This arm carries one rotor motor of a drone. Datum: motor axis, x outboard, z up.

The motor's seat is centred at z = −2 and leans 6° inboard. The motor is 31 mm across, with three M2.5 threads on a 17 mm circle, the first outboard. Its leads leave through a 6.5 mm hole 10.5 mm inboard. Its shaft end, 7 mm across, turns 2.2 mm below the seat.

The body's upright mouth at x = −140 is 19 × 29 mm, centred at z = −83; leave 0.7 mm there for a seal. Inside, four cups, 1.5 mm deep with floors at z = −91.5, have 2.9 mm screw holes from below: (−150.5, 4.7) 5.1 mm wide; (−163, −6) a 5.1 mm slot aimed at the first; (−150.5, −4.7) and (−163, 6) 5.6 mm.

A cover closes the underside, held by three 2 mm thread-forming screws from below: two at (−1, ±11.8), where its bosses meet the arm's at z = −11, and one at (−132, 3.2), at z = −84.1. Wires and a 44 × 6 mm antenna strip run inside. Thrust is 11 N along the motor axis, outdoors. 40,000 a year.

The arm must be hollow, stiff and transparent to radio, so it is moulded in PA6-GF30 with 1.5 mm walls, open below for the mould's core and the wires. It is 19 × 29 mm at the root and tapers outward.

Inside the body it continues as a channel with 2 mm walls. It is stressed most at the outer screws, where 1,740 N mm × 7.0 / 780 gives about 16 MPa. The channel's walls run on up the arm as ribs, past a bulkhead that backs the seal.

Four 5 mm bosses stand in the cups and take thread-forming screws. The outer two each carry about 65 N.

Nylon creeps under a screw head, so the motor holes are drilled to 4 mm for steel sleeves. They are drilled after moulding because they lean with the seat. A closed well, 8 mm across and 3 mm deep, clears the shaft end and keeps water out. A drilled 2 mm hole takes a breather. Two roof ribs hold the antenna. A small fin stands on top.

The model, in build123d:

```python
"""Rear arm, in the brief's datum. Only POD_TOP, SEAM_Z, the heights in LUG_SEAT_Z, LUG_KEEL and LUG_BACK, and those written out in arm_root's form() and its calls count from 183 below its z = 0."""

import math
from collections import defaultdict, namedtuple
from functools import cache
from build123d import *

DRAFT = 1
GAP = 0.1
ARM_WALL = 1.5
PILOT_D, PILOT_DEPTH, BOSS_D = 1.6, 5.6, 4.2
WALL_FILLET, RIB_FILLET = 0.7, 0.5  # inside corners between walls, and at the roots of ribs and bosses
FOAM_GAP = 0.7
BREATHER_D = 2
ARM_RISE = 29
ARM_REACH = 140  # in plan, from the body's socket to the motor axis; the joint is upright, not square to the arm
ARM_ROOT = {"front": (8.5, 10.5), "rear": (9.4, 14.5)}  # half width and half height
ARM_TIP = {"front": (7.2, 9.2), "rear": (8.5, 11.5)}
POD_TOP, POD_R, POD_FLOOR, POD_SEAM = 183, 16.5, 2, -11
POD_FILLET = 1  # under the motor seat
MOTOR_SEAT = {"front": Location(), "rear": Location((0, 0, -2), (0, -6, 0))}  # the rear motors lean inward
SHAFT_WELL = (8, 3)
POD_SCREWS = [(-1, 11.8), (-1, -11.8)]
CHANNEL_SCREW = (-132, 3.2)
LEAD_X = -10.5
LEAD_HOLE = 6.5
POD_BREATHER_Z = -5.5
FIN = {"front": (-91, -25), "rear": (-77, -22)}  # place along the arm, and height of the tip
FIN_HEIGHT, FIN_ROOT, FIN_TIP, FIN_CAP = 26, (17, 3.6), (8, 2.4), (4.5, 1.6)
LAMP_AT, LAMP_LEAN = (9.3, 0, -20), 42
LUG_WALL, LUG_SEAT_Z, BULKHEAD_X = 2, 91.5, -136.5
LUG_PLAN = [(-108, 5.1), (-140, 5.6), (-143, 5.9), (-152, 8.3), (-168.5, 8.9)]  # place and half width
LUG_KEEL = [(-170, 93.3), (-143, 93.3), (-140, 94.2), (-135.6, 99.1), (-131.5, 99.1), (-109, 119)]  # place and height
LUG_BACK = [(-139, 106), (-149, 104.3), (-170, 104.3)]
LUG_SCREWS = {"front": [(-154, 0), (-165, 6), (-165, -6)], "rear": [(-150.5, 4.7), (-150.5, -4.7), (-163, 6), (-163, -6)]}
LUG_PILOT = (1.9, 8.7)
LUG_BOSS_D = 5
ANTENNA_X = -68
SEAM_Z = 100
MOTOR_PCD = 17
MOTOR_LIMITER = 4
SLOPE = math.tan(math.radians(ARM_RISE))
ROOT_X = FOAM_GAP - ARM_REACH
LAMP_FACE = Plane(Location(LAMP_AT, (0, 180 - LAMP_LEAN, 0)))
Bore = namedtuple("Bore", "at along d depth kind", defaults=["plain"])  # kind: plain, flat, tapped or reamed
ARM_SECTION = [(1.04, 0.9), (0, 1.05), (-1.04, 0.9), (-1.04, -0.9), (0, -1.05), (1.04, -0.9)]


def tan(degrees):
    return math.tan(math.radians(degrees))


def on_circle(d, count=3, first=0):
    return [(d / 2 * math.cos(a), d / 2 * math.sin(a)) for a in (math.radians(first + 360 * k / count) for k in range(count))]


def outline(points, corner=0):
    face = Face(Wire.make_polygon([(*p, 0) for p in points]))
    return face.fillet_2d(corner, face.vertices()) if corner > 0 else face


def oblong(x0, x1, y0, y1, corner=0, grow=0):
    return outline([(x0 - grow, y0 - grow), (x1 + grow, y0 - grow), (x1 + grow, y1 + grow), (x0 - grow, y1 + grow)], corner and corner + grow)


def grown(points, grow):
    """An anticlockwise polygon with each side moved out by grow."""
    out = []
    for a, b, c in zip(points[-1:] + points, points, points[1:] + points[:1]):
        m, n = (Vector(q[1] - p[1], p[0] - q[0]).normalized() for p, q in ((a, b), (b, c)))
        out.append(tuple(Vector(b) + (m + n) * (grow / (1 + m.dot(n))))[:2])
    return out


def prism(face, start, end, plane=Plane.XY):
    return Solid.extrude(plane.offset(start) * face, plane.z_dir * (end - start))


def ruled(sections, plane=Plane.XY):
    """A solid with straight sides through (height, face) sections."""
    return Solid.make_loft([(plane.offset(z) * face).outer_wire() for z, face in sections], ruled=True)


def block(x0, x1, y0, y1, root, tip, corner=0, draft=DRAFT, plane=Plane.XY):
    """A drafted pad, rib or pocket that has its size at the tip and grows toward the root."""
    return ruled([(root, oblong(x0, x1, y0, y1, corner, abs(tip - root) * tan(draft))), (tip, oblong(x0, x1, y0, y1, corner))], plane)


def pad(x, y, size, root, tip, corner=0, draft=DRAFT, plane=Plane.XY):
    return block(x - size[0] / 2, x + size[0] / 2, y - size[1] / 2, y + size[1] / 2, root, tip, corner, draft, plane)


def post(x, y, d, root, tip, draft=0.6, plane=Plane.XY):
    """A drafted boss or cored hole, d across at its tip."""
    height, stand = abs(tip - root), Plane(plane.from_local_coords((x, y, root)), z_dir=plane.z_dir * (tip - root))
    return Solid.make_cone(d / 2 + height * tan(draft), d / 2, height, stand) if draft else Solid.make_cylinder(d / 2, height, stand)


def pilot(x, y, z, way, depth=PILOT_DEPTH):
    """The cored hole for a thread-forming screw that enters at z."""
    return post(x, y, PILOT_D, z - way * 0.2, z + way * depth, 0)


def drilled(bores):
    """What drills take out; a tapped hole has 0.8 of core hole beyond its thread."""
    tools = []
    for bore in bores:
        r, end = bore.d / 2, bore.depth
        if bore.kind == "tapped":
            tip = [(0.8 * r, end), (0.8 * r, end + 0.8), (0, end + 0.8 + 0.48 * r)]
        else:
            tip = [(0, end + 0.6 * r * (bore.kind != "flat"))]
        tools.append(Plane(bore.at, z_dir=bore.along) * turned([(0, 0), (r, 0), (r, end), *tip]))
    return tools


def turned(profile, corner=0):
    """A solid of revolution about z, from (radius, height) points."""
    return Solid.revolve(Plane.XZ * outline(profile, corner), 360, Axis.Z)


def cut(*tools):
    """Takes solids, or lists of them, out of the piece that is being built."""
    add([solid for tool in tools for solid in (tool if isinstance(tool, list) else [tool])], mode=Mode.SUBTRACT)


def within(skin, solids):
    return [part for solid in solids for part in (solid & skin).solids()]


def inside_corners(shape):
    """The edges at which two faces meet in a sharp inside corner."""
    sides = defaultdict(list)
    for face in shape.faces():
        for edge in face.edges():
            sides[edge].append((face, edge))

    def hollow(one, other):
        (face, edge), middle = one, one[1] @ 0.5
        return face.normal_at(middle).cross(other[0].normal_at(middle)).dot(edge % 0.5) < -0.5

    return ShapeList(edge for edge, pair in sides.items() if len(pair) == 2 and hollow(*pair))


def strip(*rows):
    """The quads between rows of control points."""
    return [(a[k], a[k + 1], b[k + 1], b[k]) for a, b in zip(rows, rows[1:]) for k in range(min(len(a), len(b)) - 1)]


def corners(quad):
    return [quad[k:] + quad[:k] for k in range(4)]


def facing_out(quads):
    """The quads, all wound the same way as the first."""
    done, rest, edges = [quads[0]], quads[1:], {c[:2] for c in corners(quads[0])}
    while rest:
        quad = next(q for q in rest if any(c[:2] in edges or c[1::-1] in edges for c in corners(q)))
        rest.remove(quad)
        done.append(quad[::-1] if any(c[:2] in edges for c in corners(quad)) else quad)
        edges |= {c[:2] for c in corners(done[-1])}
    return done


def sculpt(quads, ends, wall=0):
    """A smooth solid over a control net (one bicubic patch a quad), wall further in. ends: (plane, shift) of each flat face that closes it."""
    quads = facing_out(quads)
    fans = defaultdict(list)
    for corner in (c for quad in quads for c in corners(quad)):
        fans[corner[0]].append(corner)
    edges = {c[:2] for fan in fans.values() for c in fan}
    onward = {a: b for a, b in edges if (b, a) not in edges}
    back = {b: a for a, b in onward.items()}
    lies_on = lambda v, plane: abs((Vector(v) - plane.origin).dot(plane.z_dir)) < 1e-4
    net = {}
    for v, fan in fans.items():
        normals = [(Vector(c[1]) - Vector(v)).cross(Vector(c[3]) - Vector(v)).normalized() for c in fan]
        normal = sum(normals, Vector()).normalized()
        rules = [(normal, -wall * len(fan) / sum(n.dot(normal) for n in normals))]
        rules += [(plane.z_dir, shift) for plane, shift in ends if v in onward and lies_on(v, plane)]
        move = Vector()
        for way, amount in rules * 30:
            move += way * (amount - move.dot(way))
        net[v] = Vector(v) + move

    def inner(c):
        n = max(2 * len(fans[c[0]]), 4) if c[0] in onward else len(fans[c[0]])
        return (net[c[0]] * n + (net[c[1]] + net[c[3]]) * 2 + net[c[2]]) / (n + 5)

    def along(a, b):
        beside = [inner(c) for c in fans[a] if b in (c[1], c[3])]
        return (beside[0] + beside[1]) / 2 if len(beside) == 2 else (net[a] * 2 + net[b]) / 3

    def at(v):
        if v in onward:
            return net[v] if len(fans[v]) == 1 else (net[back[v]] + net[v] * 4 + net[onward[v]]) / 6
        return sum(map(inner, fans[v]), Vector()) / len(fans[v])

    faces = []
    for a, b, c, d in quads:
        ia, ib, ic, id_ = map(inner, corners((a, b, c, d)))
        faces.append(Face.make_bezier_surface([[at(a), along(a, d), along(d, a), at(d)], [along(a, b), ia, id_, along(d, c)], [along(b, a), ib, ic, along(c, d)], [at(b), along(b, c), along(c, b), at(c)]]))
    for plane, _ in ends:
        border = {a: b for a, b in sorted(onward.items()) if lies_on(a, plane) and lies_on(b, plane)}
        curves = [Edge.make_bezier(at(a), along(a, b), along(b, a), at(b)) for a, b in border.items()]
        starts = [at(a) for a in border if a not in border.values()]
        curves += [Edge.make_line(at(b), min(starts, key=lambda p: (p - at(b)).length)) for b in border.values() if b not in border]
        faces.append(Face(Wire.combine(curves)[0]))
    return Solid(Shell(faces)).fix()


def arm_z(x):
    """Height of an arm's centre line."""
    return SEAM_Z - POD_TOP + (x + ARM_REACH) * SLOPE


@cache
def arm_skin(kind, wall=0):
    def octagon(r, heights):  # a control octagon stands 1.108 times as far out as its circle
        return [(1.108 * r * math.cos(k * math.pi / 4), 1.108 * r * math.sin(k * math.pi / 4), heights[min(k, 8 - k)]) for k in (*range(8), 0)]

    def seated(points):
        return [(x, y, z + seat.origin.Z - x * seat.z_dir.X / seat.z_dir.Z) for x, y, z in points]

    def section(x, flare=(0, 0)):
        t = -x / ARM_REACH
        w, h = (tip + (root - tip) * t + more for tip, root, more in zip(ARM_TIP[kind], ARM_ROOT[kind], flare))
        return [(x, a * w, arm_z(x) + b * h) for a, b in ARM_SECTION + ARM_SECTION[:1]]

    deep, seat = ARM_TIP[kind][1] - ARM_TIP["front"][1], Plane(MOTOR_SEAT[kind])
    top, neck = seated(octagon(POD_R - 0.3, [0] * 5)), seated(octagon(POD_R - 0.1, [-5, -5, -5, -4 + deep / 2, -3 + deep / 2]))
    waist, keel = octagon(POD_R + 0.4, [-15, -15, -16, -20 - deep / 2, -23 - deep]), octagon(9, [-28, -25.5, -22.5, -21.5, -21.5 - deep / 3])
    quads = strip(neck, top) + strip(waist[:4], neck[:4]) + strip(waist[5:], neck[5:]) + strip(keel, waist)
    quads += [(keel[k - 1], keel[k], keel[k + 1], (0, 0, -22.5)) for k in (1, 3, 5, 7)]
    quads += strip(neck[3:6] + waist[5:2:-1] + [neck[3]], section(-21, (0.2, 0.2 - 0.7 * deep)), section(-30), section(-80), section(ROOT_X))
    solid = sculpt(quads, [(seat, -wall * POD_FLOOR / ARM_WALL), (Plane.YZ.offset(ROOT_X), -wall / 3)], wall)
    return solid.split(LAMP_FACE.offset(-wall), Keep.BOTTOM)


KNEE_X = (POD_SEAM - arm_z(0)) / SLOPE
ARM_COVER_SCREWS = [(x, y, POD_SEAM) for x, y in POD_SCREWS] + [(*CHANNEL_SCREW, LUG_KEEL[3][1] - POD_TOP - 0.2)]


def under_arm_seam(lift=0):
    """All that lies below the seam between an arm and its cover."""
    side_view = [(-220, arm_z(-220) + lift), (-220, -160), (60, -160), (60, POD_SEAM + lift), (KNEE_X, POD_SEAM + lift)]
    return prism(outline(side_view), -60, 60, Plane.XZ)


def antenna_place(kind):
    """Along the arm, under two ribs in its roof."""
    return Location((ANTENNA_X, 0, arm_z(ANTENNA_X) + ARM_TIP[kind][1] - 4.5), (0, -ARM_RISE, 0))


POD_BORE = [Bore((POD_R + 1, 0, POD_BREATHER_Z), (-1, 0, 0), BREATHER_D, 3.5)]


def arm_bores(kind):
    """The breather's hole, and the holes for the motor screws' sleeves, square to the seat."""
    seat = Plane(MOTOR_SEAT[kind])
    return POD_BORE + [Bore(tuple(seat.from_local_coords(p)), tuple(-seat.z_dir), MOTOR_LIMITER, POD_FLOOR + 0.2) for p in on_circle(MOTOR_PCD)]


def arm_root(core):
    """A channel that reaches into the body's socket; its walls pass a bulkhead and run on up the arm as ribs."""
    def form(plan, side_view, draft):
        walls = ruled([(z - POD_TOP, outline(grown(plan, (z - LUG_SEAT_Z) * tan(draft)))) for z in (90, 135)])
        return walls & prism(outline([(x, z - POD_TOP) for x, z in side_view]), -12, 12, Plane.XZ)

    lug = [(x, -w) for x, w in LUG_PLAN[::-1]] + LUG_PLAN
    bore = [(x + 4 * ((k == 0) - (k == len(LUG_PLAN) - 1)), w - LUG_WALL) for k, (x, w) in enumerate(LUG_PLAN)]
    beam = form(lug, LUG_KEEL + [(LUG_KEEL[-1][0], 134), (LUG_BACK[0][0] + 0.3, 134)] + LUG_BACK, 0.6)
    channel = form([(x, -w) for x, w in bore[::-1]] + bore, [(-170, 91), (-105, 91), (-105, 134.5), (BULKHEAD_X + 0.4, 134.5), (BULKHEAD_X, 105.5)] + [(x, z - LUG_WALL) for x, z in LUG_BACK], -0.6)
    channel = channel.solid().fillet(WALL_FILLET, [edge for edge in channel.edges() if (at := edge.center()).X < BULKHEAD_X + 1 and abs(at.Y) > 1 and at.Z > SEAM_Z + 1 - POD_TOP])
    bulkhead = prism(outline([(ROOT_X + 0.05, -88), (BULKHEAD_X - 0.4, -88), (BULKHEAD_X - 0.1, -64), (ROOT_X + 0.27, -64)]), -12, 12, Plane.XZ) - under_arm_seam(0.2)
    outside = prism(oblong(ROOT_X + 0.02, -100, -20, 20), -100, -40) - core
    return beam.fuse(bulkhead).cut(outside, channel)


@cache
def arm_moulding(kind):
    core, motor = arm_skin(kind, ARM_WALL / 2), Plane(MOTOR_SEAT[kind])
    seat, well = LUG_SEAT_Z - POD_TOP, motor.origin.Z - SHAFT_WELL[1]
    fin_x, fin_z = FIN[kind]
    fin = Solid.make_loft([Plane(Location((x, 0, z), (0, -ARM_RISE, 0))) * Wire.make_ellipse(size[0] / 2, size[1] / 2) for x, z, size in ((fin_x - 1, fin_z - FIN_HEIGHT, FIN_ROOT), (fin_x, fin_z - 3, FIN_TIP), (fin_x + 0.4, fin_z - 1, FIN_CAP))], ruled=True)
    with BuildPart() as arm:
        add(arm_skin(kind))
        add(fin)
        cut(arm_skin(kind, ARM_WALL))
        cut(under_arm_seam())
        fillet([edge for edge in inside_corners(arm.part) if abs(motor.to_local_coords(edge @ 0.5).Z + POD_FLOOR) < GAP], POD_FILLET)
        add(arm_root(core))
        # The lug's back is blended into the bulkhead, and the rear arm's deep ribs into its roof
        corners, (rib_end, half) = inside_corners(arm.part), LUG_PLAN[0]
        deep_ribs = corners.filter_by_position(Axis.X, BULKHEAD_X + LUG_WALL, rib_end).filter_by_position(Axis.Y, -half, half) if kind == "rear" else []
        fillet([corners.sort_by_distance((LUG_BACK[0][0], 0, LUG_BACK[0][1] - POD_TOP))[0], *deep_ribs], RIB_FILLET)
        add([post(x, y, LUG_BOSS_D, LUG_BACK[-1][1] - POD_TOP - 0.5, seat) for x, y in LUG_SCREWS[kind]])
        ribs = [pad(ANTENNA_X + x, 0, (1, 20), arm_z(ANTENNA_X + x) + 16, arm_z(ANTENNA_X + x)).split(Plane(antenna_place(kind)), Keep.TOP) for x in (-14, 14)]
        add(within(core, [post(x, y, BOSS_D, z + 24, z) for x, y, z in ARM_COVER_SCREWS] + ribs))
        cut([post(x, y, LUG_PILOT[0], seat - 1, seat + LUG_PILOT[1]) for x, y in LUG_SCREWS[kind]], [pilot(x, y, z, 1) for x, y, z in ARM_COVER_SCREWS])
        # Motor seat, with a closed well for the shaft's end
        add(post(0, 0, SHAFT_WELL[0] + 2.4, motor.origin.Z - 1, well - 1.2))
        holes = [(motor.from_local_coords((x, y, -POD_FLOOR / 2)), d) for x, y, d in [(LEAD_X, 0, LEAD_HOLE)] + [(x, y, 2.9) for x, y in on_circle(MOTOR_PCD)]]
        cut(post(0, 0, SHAFT_WELL[0], 1, well), [post(p.X, p.Y, d, p.Z - 1.4, p.Z + 1.4, 0) for p, d in holes])
    return arm.part


kind = "rear"

with BuildPart() as piece:
    add(arm_moulding(kind))
    cut(drilled(arm_bores(kind)))

result = piece.part
```
